Sixty times a year we build a drone whose parachute cover is held shut by one hook. It turns on a 6 mm pivot that leaves it 4.2 mm of length. The cover carries a greased bronze ring whose bar, 4 mm thick fore and aft, sits straight above the pivot with its top 31.9 mm over the pivot's centre.

At 220 m/s the ring pulls straight up with 0.55 kN. A small servo swings the hook 60° aft to let go, through a 3 mm pin pressed into the hook 15 mm below the pivot. The servo is good for 1 N·m and must not carry the ring's pull while the hook is shut. The latch sits for months in damp and dust and then has to open.

The servo mustn't feel the pull, so the beak's underside is an arc of 32 mm radius about the pivot. Wherever the ring bears on it, the force points through the pivot and can't turn the hook. Friction under the beak alone still needs 0.15 × 550 N × 32 mm = 2.6 N·m, so the servo can open it only once the pull has eased.

I laser cut it from 4 mm stainless 304, which won't rust shut and fits the 4.2 mm on the pivot. The laser holds only about 0.1 mm, too coarse for a pressed pin, so both holes are cut small and reamed: 6 mm for the pivot, 2.98 mm for the pin. The beak is 7 mm deep and reaches 5 mm forward of the pivot line, past the whole bar. It clears the bar after about 12° of the 60° swing. Its tip is chamfered 1.5 mm to lead in.

The shank stands 3 to 11 mm aft of the pull, so 0.55 kN bends it with 7 mm of lever. On its 8 by 4 mm section, bending and pull add up to about 110 MPa, roughly half of yield.

The part in CadQuery (millimetres):

```python
"""Latch hook. The beak's underside is an arc about the pivot, so the ring's pull doesn't turn the hook.

The origin is the pivot's centre, with x aft and y up.
"""

import math

import cadquery as cq

LUG_T = 4
HOOK_REACH = 32
HOOK_TAIL = 15

DRIVE_PIN_SEAT = 2.98
JOURNAL_D = 6


def height_at(radius, x):
    """The height at x of an arc about the pivot."""
    return math.sqrt(radius**2 - x**2)


outer = HOOK_REACH + 7
tip_y = height_at(HOOK_REACH, -5)
lead_in = math.atan2(tip_y, -5) - 1.5 / HOOK_REACH

hook = (
    cq.Workplane("XY")
    .moveTo(-5, 0)
    .lineTo(11, 0)
    .lineTo(11, height_at(outer, 11))
    .threePointArc((0, outer), (-5, height_at(outer, -5)))
    .lineTo(-5, tip_y + 1.5)
    .lineTo(HOOK_REACH * math.cos(lead_in), HOOK_REACH * math.sin(lead_in))  # lead-in
    .threePointArc((0, HOOK_REACH), (3, height_at(HOOK_REACH, 3)))
    .lineTo(3, 16)
    .tangentArcPoint((1, 14), relative=False)
    .lineTo(-5, 14)
    .close()
    .extrude(LUG_T / 2, both=True)
)
boss = cq.Workplane("XY").circle(11).extrude(LUG_T / 2, both=True)
tail = (
    cq.Workplane("XY")
    .center(0, -HOOK_TAIL / 2)
    .slot2D(HOOK_TAIL + 10, 10, 90)
    .extrude(LUG_T / 2, both=True)
)

result = (
    hook.union(boss)
    .union(tail)
    .faces(">Z")
    .workplane(origin=(0, 0, 0))
    .hole(JOURNAL_D)
    .pushPoints([(0, -HOOK_TAIL)])
    .hole(DRIVE_PIN_SEAT)
)
```
